Cooling water enters and leaves an accelerator's copper target block through two straight pipes that reach out past the lead shielding.

- In the block: a seat of 12.1 mm bore, 10 mm deep. The block's face is 48 mm from the beam's axis.
- At the hose end: a fitting with a 12.1 mm socket. The pipe ends in it, 260 mm from the beam's axis.
- The slot in the lead is 15 mm wide.
- Flow is 7 litres a minute at up to 4 bar.
- The block goes through a hydrogen furnace at about 1,000 °C with the pipe in place.

Two per machine, 120 a year.

Copper is the natural choice: it expands with the block in the furnace and brazes to it directly. It must be oxygen-free copper: in the common tough-pitch grade the hot hydrogen turns the oxide to steam, which cracks the wall and lets it leak. The pipe is sawn from 12 by 1 mm tube, which leaves 0.1 mm in both 12.1 mm seats for the brazing metal.

Its length follows from the two ends: 10 mm in the block and 212 mm from there to the end of the hose fitting's seat, 222 mm in all.

The 10 mm bore carries 7 litres a minute at 1.5 m/s, which is moderate for copper. At 4 bar the wall bears only 0.4 × 5 / 1 = 2 MPa, so it holds even though the furnace leaves it soft. Straight, square-cut ends are enough, and no bend or thread is needed.

The part in FreeCAD (millimetres):

```python
"""Water stub. z = 0 lies on the block's face, 48 from the beam's axis, and z points outward to the hose."""

import FreeCAD as App
import Part
from FreeCAD import Vector

CELL_W = 96
PIPE_D = 12
PIPE_WALL = 1
PIPE_IN = 10
STUB_END = 260

high = PIPE_IN + STUB_END - CELL_W / 2
base = Vector(0, 0, -PIPE_IN)

part = Part.makeCylinder(PIPE_D / 2, high, base)
part = part.cut(Part.makeCylinder(PIPE_D / 2 - PIPE_WALL, high + 2, base - Vector(0, 0, 1)))

result = part
Part.show(result)
```
